- Lever that turns a servo's shaft motion into pushrod motion on a model glider.
- Datum: the shaft's end face, z outward. The servo case lies at z = −3.3.
- Shaft: 25-tooth spline, tips Ø4.98, roots Ø4.50, 60° grooves, 3 mm long, end chamfered 0.4 mm.
- Screw: M2.3 × 5 under a head of Ø4.3 × 1.6 mm; the shaft is tapped 4.7 mm deep.
- Pushrod: 1.5 mm clevis pin, levers selectable from 10 mm to at least 18 mm.
- Peak torque 1.06 N m on any lever, so 106 N at 10 mm. Air −10 to +60 °C.
- The fit on the shaft must have no play.
- 15,000 a year.

At this volume a mould pays, and it forms the spline socket and every hole in one shot. I choose PA6-GF30 for stiffness. Four 1.6 mm holes at 10, 13.5, 17 and 20.5 mm cover the levers.

The arm is 2 mm thick. With 52 N in the outer hole, the section beside the hub sees 52 × 16.5/(2 × 7.46²/6) = 46 MPa. The hub is 8 mm across and flares into the arm with an R0.8 fillet. Its socket is 2.8 mm deep, so it stops 0.5 mm above the case. Over about 2.1 mm of full tooth contact the spline carries 36 MPa at the peak. The socket is 0.03 mm under the shaft's size, a push fit without play.

The screw head sits in a recess on a 1 mm floor, which leaves 4 mm of screw in the shaft. Outer walls have 1° of draft from a parting plane at z = 0. The gate sits in a dimple, so its mark does not stand above the surface.

The part in build123d (millimetres):

```python
"""Horn. Origin: on the axis, where the end of the spline bears. The mould parts at z = 0."""

import math
from build123d import *

LEAD_IN = 0.3
SPLINE_TEETH, SPLINE_TIP, SPLINE_ROOT, SPLINE_ANGLE = 25, 4.98, 4.5, 60
HORN_HUB_D, HORN_TIP_R, HORN_REACH = 8, 2.5, 24
HORN_HOLE, HORN_FIRST_HOLE, HORN_HOLE_PITCH, HORN_HOLES = 1.6, 10, 3.5, 4
HORN_RECESS_D, HORN_EDGE_R = 5.9, 0.4
HORN_ROOT_R, HORN_FLOOR_R = 0.8, 0.3  # fillets under the arm and round the screw's seat
HORN_DIMPLE_D, HORN_DIMPLE_R, HORN_DIMPLE_DEPTH, HORN_GATE_D = 1.4, 6.5, 0.2, 0.7
HORN_T, HORN_SOCKET, HORN_FLOOR, HORN_SCREW_HOLE, HORN_DRAFT = 2, 2.8, 1, 2.4, 1
HORN_GRIP = 0.03  # a push fit on the spline's diameter
BASE = (Align.CENTER, Align.CENTER, Align.MIN)
HANG = (Align.CENTER, Align.CENTER, Align.MAX)


def polar(radius, degrees):
    return radius * math.cos(math.radians(degrees)), radius * math.sin(math.radians(degrees))


def spline_outline(grow=0.0):
    """The servo spline: 25 vee grooves, with one tooth on +x."""
    tip, root, step = SPLINE_TIP / 2 + grow, SPLINE_ROOT / 2 + grow, 360 / SPLINE_TEETH
    land = step / 2 - math.degrees((tip - root) * math.tan(math.radians(SPLINE_ANGLE / 2)) / tip)
    with BuildSketch() as outline:
        with BuildLine():
            for at in (k * step for k in range(SPLINE_TEETH)):
                ThreePointArc(polar(tip, at - land), polar(tip, at), polar(tip, at + land))
                Polyline(polar(tip, at + land), polar(root, at + step / 2), polar(tip, at + step - land))
        make_face()
    return outline.sketch


def horn_outline(inset=0.0):
    hub, tip, span = HORN_HUB_D / 2 - inset, HORN_TIP_R - inset, HORN_REACH - HORN_TIP_R
    lean = math.degrees(math.asin((hub - tip) / span))
    (hx, hy), (tx, ty) = polar(hub, lean), polar(tip, lean)
    with BuildSketch() as outline:
        with BuildLine():
            ThreePointArc((-hx, hy), (0, -hub), (hx, hy))
            Line((hx, hy), (tx, span + ty))
            ThreePointArc((tx, span + ty), (0, span + tip), (-tx, span + ty))
            Line((-tx, span + ty), (-hx, hy))
        make_face()
    return outline.sketch


slope = math.tan(math.radians(HORN_DRAFT))
outline, socket = horn_outline(), spline_outline(-HORN_GRIP / 2)
with BuildPart() as horn:
    with BuildSketch(Plane.XZ) as hub:  # the hub, which flares into the arm
        Rectangle(HORN_HUB_D, HORN_T, align=Align.MIN)
        Polygon((0, 0), (0, -HORN_SOCKET), (HORN_HUB_D / 2 - HORN_SOCKET * slope, -HORN_SOCKET), (HORN_HUB_D / 2, 0), align=None)
        fillet(hub.vertices().sort_by_distance((HORN_HUB_D / 2, 0))[0], HORN_ROOT_R)
    revolve(axis=Axis.Z)
    extrude(outline, amount=HORN_SOCKET, dir=(0, 0, -1), taper=HORN_DRAFT, mode=Mode.INTERSECT)
    extrude(outline, amount=HORN_T, dir=(0, 0, 1), taper=HORN_DRAFT)
    fillet(horn.edges().group_by(Axis.Z)[-1], HORN_EDGE_R)
    extrude(socket, amount=HORN_SOCKET, dir=(0, 0, -1), mode=Mode.SUBTRACT)
    with Locations((0, 0, -HORN_SOCKET)):  # lead-in over the whole depth of the ridges
        Cone(SPLINE_ROOT / 2 + LEAD_IN, SPLINE_ROOT / 2 - LEAD_IN, 2 * LEAD_IN, align=BASE, mode=Mode.SUBTRACT)
    with Locations((0, 0, HORN_FLOOR)):  # recess for the screw head
        Cone(HORN_RECESS_D / 2 - (HORN_T - HORN_FLOOR) * slope, HORN_RECESS_D / 2, HORN_T - HORN_FLOOR, align=BASE, mode=Mode.SUBTRACT)
    fillet(horn.edges().filter_by_position(Axis.Z, HORN_FLOOR, HORN_FLOOR).filter_by(GeomType.CIRCLE), HORN_FLOOR_R)
    Hole(HORN_SCREW_HOLE / 2)
    with Locations(*[(0, HORN_FIRST_HOLE + k * HORN_HOLE_PITCH) for k in range(HORN_HOLES)]):  # for a clevis pin of 1.5
        Hole(HORN_HOLE / 2)
    with Locations((0, HORN_DIMPLE_R, HORN_T)):  # dimple round the gate mark
        Cone(HORN_DIMPLE_D / 2 - HORN_DIMPLE_DEPTH / 2, HORN_DIMPLE_D / 2, HORN_DIMPLE_DEPTH, align=HANG, mode=Mode.SUBTRACT)
        Cylinder(HORN_GATE_D / 2, HORN_DIMPLE_DEPTH, align=HANG)

result = horn.part
```
